- A round standoff, 7 mm across, sticks 44 mm out of a robot's right rear post and holds the top of a clear side plate. This part braces it from the corner block below.
- Datum: the standoff's axis at the post's outer face.
- Corner block: flat top 128 below, from 58 to 69 behind, with a 1 mm chamfer at the rear. An M4 thread stands in it 64.5 behind and 22 outward.
- Wheel: 104 across, centre 8 behind and 152 below, from 3 to 41 outward. It must turn freely.
- Room: up to 44 outward and 71 behind.
- Load: 20 N fore and aft at the standoff when the robot hits a wall.
- Indoors; one a year.

The straight line from standoff to block passes close to the wheel, and that settles the width. A strip 20 wide clears the tyre by nearly 4 mm.

It is 6 thick and starts 8 mm out from the post. The eye has a 16 mm outer radius and a 7.3 bore, so it slides over the standoff before the side plate goes on. At the bottom the strip narrows to 9 mm, since the screw stands 4.5 from the block's rear edge, and turns outward into a foot 20 x 9 x 6 with one screw hole.

The foot is the weak section, at its screw hole. The screw sits 11 mm to the side of the strip's middle, and 20 N at the eye lifts the foot with about 40 N. The hole leaves 4.5 of the 9 mm, so the section modulus is 4.5 × 6² / 6 = 27 mm³. That gives 40 × 11 / 27 = 16 MPa.

I print it lying on its side, so that the strip's pull runs along the layers. The foot's bending then pulls them apart, and there PETG bears only about 25 MPa: enough for the 16, but with a factor of just 1.5.

The model, in build123d:

```python
"""Stay right."""

import math
from functools import cache
from build123d import *

GRID = 8  # pitch of the M4 holes
CHANNEL = 48
PRINT_CLEAR = 4.5  # M4 through plastic
WHEEL_D = 104
AXLE_Z = WHEEL_D / 2
RAIL_TOP = AXLE_Z + CHANNEL / 2
REAR_POST_Y, REAR_POST_TOP = 144, 212
PLATE_END = 205
PLATE_SCREW_Y = 200.5
STANDOFFS = [(GRID, AXLE_Z - 2 * GRID), (REAR_POST_Y - GRID, REAR_POST_TOP - GRID)]
STANDOFF_D = 7
STAY_X, STAY_T, STAY_W, STAY_SCREW_X, STAY_FOOT = 176, 6, 20, 190, 6


def polar(r, angle, centre=(0, 0)):
    return centre[0] + r * math.cos(math.radians(angle)), centre[1] + r * math.sin(math.radians(angle))


def minus(p, origin):
    return p[0] - origin[0], p[1] - origin[1]


def tangent_angle(a, b):
    """Direction from the centres to the right-hand tangent of two circles (x, y, r)."""
    return math.degrees(math.atan2(b[1] - a[1], b[0] - a[0]) - math.acos((a[2] - b[2]) / math.dist(a[:2], b[:2])))


def hull(*circles):
    """The face that a band round these circles (x, y, r), listed anticlockwise, encloses."""
    edges = []
    for before, this, after in zip(circles[-1:] + circles[:-1], circles, circles[1:] + circles[:1]):
        come, go = tangent_angle(before, this), tangent_angle(this, after)
        edges.append(Edge.make_three_point_arc(*(polar(this[2], a, this) for a in (come, come + (go - come) % 360 / 2, go))))
        edges.append(Edge.make_line(polar(this[2], go, this), polar(after[2], go, after)))
    return Face(Wire(edges))


STAY_FOOT_L = 2 * (PLATE_END - PLATE_SCREW_Y)


@cache
def make_stay(side):
    """Braces the standoff from the corner block. Its origin lies on the standoff's axis at the eye's inner face, 8 mm out from the post.
    y points to the rear and z up; outward is -x for the right stay (side = -1)."""
    foot = minus((PLATE_SCREW_Y, RAIL_TOP), STANDOFFS[1])
    with BuildPart() as stay:
        with BuildSketch(Plane.YZ):
            add(hull((0, 0, STAY_W / 2), (foot[0] + (STAY_FOOT_L - STAY_W) / 2 - 0.5, foot[1] + 18, STAY_W / 2)))
            Circle(STAY_W / 2 + 6)
            with Locations(foot):
                Rectangle(STAY_FOOT_L, 18, align=(Align.CENTER, Align.MIN))
            Circle(STANDOFF_D / 2 + 0.15, mode=Mode.SUBTRACT)
        extrude(amount=side * STAY_T)
        with BuildSketch(Plane.XY.offset(foot[1])):
            with Locations((side * 10, foot[0])):
                Rectangle(20, STAY_FOOT_L)
            with Locations((side * (STAY_SCREW_X - STAY_X), foot[0])):
                Circle(PRINT_CLEAR / 2, mode=Mode.SUBTRACT)
        extrude(amount=STAY_FOOT)
    return stay.part


result = make_stay(-1)
```
